A robot vacuum's top is a glass disc, 304 mm across and 577 g, and this piece bonds it at six places, 60° apart and 130 mm from the centre, to a plastic cover that shrinks about 0.45 mm more than the glass at its edge when the robot is stored at −20 °C. At each place the cover is flat and free from 115 to 150 mm from the centre; it will have a recess there, 1 mm deep and cut to the piece's outline with 0.5 mm to spare all round, so that the glass comes to rest on the cover itself. The bond must also carry the glass while the robot lies upside down for cleaning, and 1,200,000 pieces are needed a year.

The bond has to give sideways rather than hold rigidly, so I choose double-sided acrylic foam tape. It is 1.2 mm thick: the glass squeezes it by 0.2 mm into the 1 mm recess, which wets both faces. At the strip's far corner, 148 mm from the centre, the cold moves the faces about 0.44 mm apart, a shear of 44% across the 1 mm that is left. Thinner tape in a shallower recess would be sheared more.

Each strip is 100 × 20 mm. Six give 12,000 mm², so the hanging glass pulls with only 5.7 N / 12,000 mm² = 0.5 kPa. Straight strips nest on the roll, where a ring would waste its middle. A steel-rule die cuts them, with corners of 3 mm radius.

The model, in FreeCAD:

```python
"""Glass tape. It takes up the difference in expansion between glass and cover."""

import FreeCAD as App
import Part
from FreeCAD import Vector

TAPE = (100, 20, 3)
TAPE_T = 1.2

w, h, r = TAPE
tape = Part.makeBox(w, h, TAPE_T, Vector(-w / 2, -h / 2, 0))
corners = [e for e in tape.Edges if e.BoundBox.ZLength > TAPE_T / 2]

result = tape.makeFillet(r, corners)
Part.show(result)
```
